- Needed: the sides, shoulders and top of a robot's cabinet, 200 a year.
- Datum: x back from the cabinet's front, y from the centreline, z from the floor.
- The front sheet's back is at x 2; the rear covers end flush at x 160. Outline: y ±445, top at z 590, upper corners cut 50 x 50.
- It stands on a floor plate at z 172, with M6 threads at x 28 and 134, y ±415. Leg covers start at y ±446, so nothing may stick out below.
- A sensor head of about 5 kg stands on top: M6 at x 30 and 136, y ±66. Its cables pass a grommet for a 70 hole at x 95, y 0.
- Sunken stop buttons, one each side, need an opening 56 x 60 at x 82, z 241.
- Indoor use, with occasional knocks.

One strip of 2 mm DC01, laser-cut and bent six times, makes both sides, both shoulders and the top. Separate sheets would need welds along visible corners. This way the only long seam is where the strip meets the front sheet.

The lower edges turn inward as 45 mm flanges. They rest on the floor plate and take the four M6 screws in 6.6 mm holes, out of sight and clear of the leg covers. The screws are reached through the open back.

The strip is 158 mm deep, from the front sheet's back to the rear face. The bends have a 3 mm inside radius.

The top has four 6.6 mm holes and the 70 mm cable hole for the head. The stop buttons' openings are cut in both sides, with 3 mm corners.

CAD program (FreeCAD, mm):

```python
"""Cabinet wrap."""

import FreeCAD as App
import Part
from FreeCAD import Vector
from math import sin, tan

CLEAR = {3: 3.4, 4: 4.5, 5: 5.5, 6: 6.6, 8: 9, 10: 11}  # clearance holes, ISO 273
BEND_R = 3
DECK = 175
SKIN_T = 2
TOP_T = 3
WALL_TOP = DECK - TOP_T
CAB_HALF, CAB_TOP, CAB_DEEP, SHOULDER = 445, 590, 160, 50
CAB_FOOT, CAB_SCREWS = 400, [(x, s * 415) for x in (28, 134) for s in (-1, 1)]
SIDE_STOP = (82, 241)
STOP_WINDOW = (56, 60)
HEAD_SCREWS, HEAD_WAY_X = [(x, y) for x in (30, 136) for y in (-66, 66)], 95
GROMMETS = {"Head grommet": (70, SKIN_T, 65)}
Z = Vector(0, 0, 1)


def outline(*corners):
    """A face through corners (x, y), or (x, y, radius)."""
    points = [Vector(c[0], c[1], 0) for c in corners]
    bends = []
    for i, (p, corner) in enumerate(zip(points, corners)):
        if len(corner) < 3:
            bends.append([p])
            continue
        r = corner[2]
        u = (points[i - 1] - p).normalize()
        v = (points[(i + 1) % len(points)] - p).normalize()
        half_angle = u.getAngle(v) / 2
        reach = r / tan(half_angle)
        middle = p + (u + v).normalize() * (r / sin(half_angle) - r)
        bends.append([p + u * reach, middle, p + v * reach])
    edges = []
    for bend, following in zip(bends, bends[1:] + bends[:1]):
        if len(bend) == 3:
            edges.append(Part.Arc(*bend).toShape())
        edges.append(Part.LineSegment(bend[-1], following[0]).toShape())
    return Part.Face(Part.Wire(edges))


def folded(path, t, radius=BEND_R):
    """The section of a bent sheet, t thick, on the left of path; a point's third number is its own inside radius."""
    points = [Vector(p[0], p[1], 0) for p in path]
    ways = [(b - a).normalize() for a, b in zip(points, points[1:])]
    near, far = [], []
    for p, given, a, b in zip(points, path, [ways[0], *ways], [*ways, ways[-1]]):
        q = p + Z.cross(a + b) * (t / (1 + a.dot(b)))
        r, turn = given[2] if len(given) > 2 else radius, a.cross(b).z
        near.append((p.x, p.y, r + t * (turn > 0)) if abs(turn) > 1e-6 else (p.x, p.y))
        far.append((q.x, q.y, r + t * (turn < 0)) if abs(turn) > 1e-6 else (q.x, q.y))
    return outline(*near, *far[::-1])


def bore(points, z, d, deep):
    """Cutters for holes at points (x, y), each from z down."""
    return [Part.makeCylinder(d / 2, deep, Vector(x, y, z - deep)) for x, y in points]


half = [(CAB_FOOT, WALL_TOP), (CAB_HALF, WALL_TOP), (CAB_HALF, CAB_TOP - SHOULDER), (CAB_HALF - SHOULDER, CAB_TOP)]
section = folded([*half, *[(-y, z) for y, z in half[::-1]]], SKIN_T)
# section x along y, section y along z
to_yz = App.Placement(Vector(SKIN_T, 0, 0), App.Rotation(Vector(1, 1, 1), 120))
part = section.transformed(to_yz.toMatrix()).extrude(Vector(CAB_DEEP - SKIN_T, 0, 0))

window = Part.makeBox(STOP_WINDOW[0], 2 * CAB_HALF, STOP_WINDOW[1],
                      Vector(SIDE_STOP[0] - STOP_WINDOW[0] / 2, -CAB_HALF, SIDE_STOP[1] - STOP_WINDOW[1] / 2))
window = window.makeFillet(3, [e for e in window.Edges if e.BoundBox.YLength > CAB_HALF])

holes = bore(CAB_SCREWS, WALL_TOP + SKIN_T, CLEAR[6], SKIN_T) + bore(HEAD_SCREWS, CAB_TOP, CLEAR[6], SKIN_T)
holes += bore([(HEAD_WAY_X, 0)], CAB_TOP, GROMMETS["Head grommet"][0], SKIN_T)

result = part.cut([window, *holes])
Part.show(result)
```
